- Gives a prosthetic fingertip its hold, both when the finger wraps round an object and when its end meets the thumb.
- Seat: two flats on a hard, painted tip, which meet in a fold across the finger. Measure from that fold.
- Behind the fold the flat runs parallel to the finger. On the shortest finger it is 3.8 mm long, and ends at the joint's gap.
- Beyond the fold the second flat turns up by 65° and is about 6.8 mm long.
- At the fold the seat is about 7 mm wide. The second flat narrows toward its end: on the shortest finger it is 5.2 mm wide at 6 mm from the fold.
- One pad serves long and short fingers.
- Load: about 10 N of pinch, mostly on the upturned flat; dry hands and dust.
- 960 a year.

Two grips load two different faces, so the pad is a small roof that covers both without a joint at the fold. Its legs are 3.7 mm under the tip and 6 mm up the end. The shortest finger sets this outline: a lower leg of 4.5 mm would hang 0.7 mm over the joint's gap, and square upper corners would stand out 0.9 mm on each side, where a grip can peel them. So the lower leg ends 0.1 mm before the gap, and each upper corner is cut off by 1 mm across and 1.5 mm along the slope. That leaves the pad 5 mm wide at its upper end, where the seat has 5.2 mm. At 7 mm wide it fills the seat at the fold.

It is 1.5 mm thick, measured square to each slope. Two grooves cross each slope, 0.5 mm wide and 0.3 mm deep; they break up dust films and give edges against sliding.

Sheet would have to be forced round a 65° fold and would pull at its bond. NBR pressed in a small two-part mould comes out with the angle in it. The lower half of the mould has the tip's own edge, so the pad lies flat on both seats. At 960 a year such a mould pays.

CAD program (build123d, mm):

```python
"""Pulp pad. A roof: one slope lies under the tip for a power grip, the other under its end for a pinch. Each has two grooves.
It is drawn upside down: the origin is the middle of the fold, on the bonded face, and z points out of the finger. The slope under the tip runs to -x, the one under its end to +x; each falls by half of the 65 degrees."""

import math
from build123d import *

GRIP_W = 7
GRIP_T = 1.5
PULP_LEAN = 65
PULP_LEGS = (3.7, 6)  # the first ends before the joint's gap on the shortest finger
PULP_CORNER = (1.5, 1)  # cut off each upper corner, along the slope and across, as the shortest finger narrows there
ADD = Mode.ADD
CUT = Mode.SUBTRACT


def polar(radius, angle, about=(0, 0)):
    return about[0] + radius * math.cos(math.radians(angle)), about[1] + radius * math.sin(math.radians(angle))


def both(half, about=0):
    return about - half, about + half


def side(y):
    """The sketch plane for x and z at this y; what is drawn on it is extruded toward -y."""
    return Plane.XZ.offset(-y)


def block(xs, ys, zs, mode=ADD, radius=0, axis=Axis.Z, at=Location()):
    box = Solid.make_box(xs[1] - xs[0], ys[1] - ys[0], zs[1] - zs[0], Plane((xs[0], ys[0], zs[0])))
    add(at * (box.fillet(radius, box.edges().filter_by(axis)) if radius else box), mode=mode)


def pulp_section(legs, thick):
    roof = [polar(legs[0], 180 + PULP_LEAN / 2), (0, 0), polar(legs[1], -PULP_LEAN / 2)]
    return Face(Wire.make_polygon(roof + [(x, z + thick / math.cos(math.radians(PULP_LEAN / 2))) for x, z in roof[::-1]]))


with BuildPart() as part:
    extrude(side(GRIP_W / 2) * pulp_section(PULP_LEGS, GRIP_T), amount=GRIP_W, dir=(0, -1, 0))
    end, start = (polar(reach, -PULP_LEAN / 2)[0] for reach in (PULP_LEGS[1], PULP_LEGS[1] - PULP_CORNER[0]))
    for way in (-1, 1):  # the upper corners; each cutter runs on past the pad's faces
        inner, outer = (way * (GRIP_W / 2 + k * PULP_CORNER[1]) for k in (-2, 1))
        corner = [(2 * end - start, inner), (2 * end - start, outer), (2 * start - end, outer)][::way]
        extrude(Pos(0, 0, -5) * Face(Wire.make_polygon(corner)), amount=10, dir=(0, 0, 1), mode=CUT)
    for way, leg in zip((-1, 1), PULP_LEGS):
        for share in (1 / 3, 2 / 3):
            block(both(0.25, way * (share * leg - 1)), both(GRIP_W), (GRIP_T - 0.3, GRIP_T + 0.1), CUT, at=Rot(0, way * PULP_LEAN / 2, 0))

result = part.part
```
